This is the fixed half of a capacitive vacuum cell, 20,000 a year. An alumina diaphragm, 18 mm across and 0.38 mm thick with a flat 8.7 mm from its axis, gets fused to its front. The diaphragm must stay free over a 12 mm circle with a gap of 0.015 mm, and the gap has to be pumped out and closed after fusing.

Three wires of 0.4 mm leave through the back, 7.5 mm from the axis, at -18°, 0° and 18°, opposite the flat. The front carries two gold films, a sensing disc of 7.5 mm and a reference ring from 8.5 to 11.3 mm in diameter, each with a track to its own wire; the third wire serves the diaphragm's film. The back rests on a plastic ring from 15.7 to 18.0 mm in diameter, which is open for 7.7 mm at the wires and for 1.3 mm at 160°. At 10 bar the diaphragm lands on this part, and about 410 N goes through it to the ring. The reading must not depend on this part bending. -40 to 100 °C.

The base has to act as a rigid reference for a movement of about a thousandth of a millimetre. I make it of alumina to match the diaphragm's expansion, 2.6 mm thick. Stiffness goes with thickness cubed, so it is about 320 times as stiff as the 0.38 mm diaphragm, and it backs the diaphragm when that lands.

It is pressed with its holes along the pressing direction, fired, then lapped flat on the front. The gold films go on next; they are too thin to draw. The disc's 0.5 mm track runs out at 0° and would short to a whole reference ring, so the ring must be left open there for 1.5 mm, which keeps it 0.5 mm clear of the track on each side. A glass ring printed outside the 12 mm circle stands 0.015 mm high and forms both seal and gap, so no recess has to be ground.

Three 0.6 mm holes take the 0.4 mm wires and leave room for conductive epoxy. A fourth in the centre lets the gap be pumped out, and solder closes it. Solder does not wet bare alumina, so a bare hole would not seal and the gap would lose its vacuum. I give it a silver-palladium land 1.4 mm across on the back, running 0.7 mm into the hole and fired on before the glass is printed. Like the gold films, it is too thin to draw. The outline repeats the diaphragm's 18 mm and its flat. The back edge has a 0.2 mm chamfer.

The part in FreeCAD (millimetres):

```python
"""Cell base."""

import FreeCAD as App
import Part
from FreeCAD import Vector
import math

EDGE = 0.2
CELL_D = 18
BASE_T = 2.6
CELL_FLAT = 0.3
FREE_D, GAP = 12, 0.015  # the glass seal printed on the base; graded beads in its paste set the gap
LEAD_HOLE = 0.6
LEAD_CIRCLE = 15
LEAD_ANGLES = {"REF": -18, "SENSE": 0, "DRIVE": 18}


def polar(d, angle):
    return d / 2 * math.cos(math.radians(angle)), d / 2 * math.sin(math.radians(angle))


LEADS = {net: polar(LEAD_CIRCLE, angle) for net, angle in LEAD_ANGLES.items()}


def cell_outline():
    r = CELL_D / 2
    x = CELL_FLAT - r
    y = math.sqrt(r**2 - x**2)
    arc = Part.Arc(Vector(x, -y, 0), Vector(r, 0, 0), Vector(x, y, 0))
    flat = Part.LineSegment(Vector(x, y, 0), Vector(x, -y, 0))
    return Part.Face(Part.Wire([arc.toShape(), flat.toShape()]))


base = cell_outline().extrude(Vector(0, 0, BASE_T + GAP))
base = base.makeChamfer(EDGE, [e for e in base.Edges if e.CenterOfMass.z < 1e-3])
# what stands round the gap is the printed glass seal
base = base.cut(Part.makeCylinder(FREE_D / 2, GAP, Vector(0, 0, BASE_T)))
# the middle hole's solder takes on a fired silver-palladium land, 1.4 across on the back and 0.7 deep in the hole
for x, y in [*LEADS.values(), (0, 0)]:  # for the leads, and to pump the gap out
    base = base.cut(Part.makeCylinder(LEAD_HOLE / 2, BASE_T + 2, Vector(x, y, -1)))

result = base
Part.show(result)
```
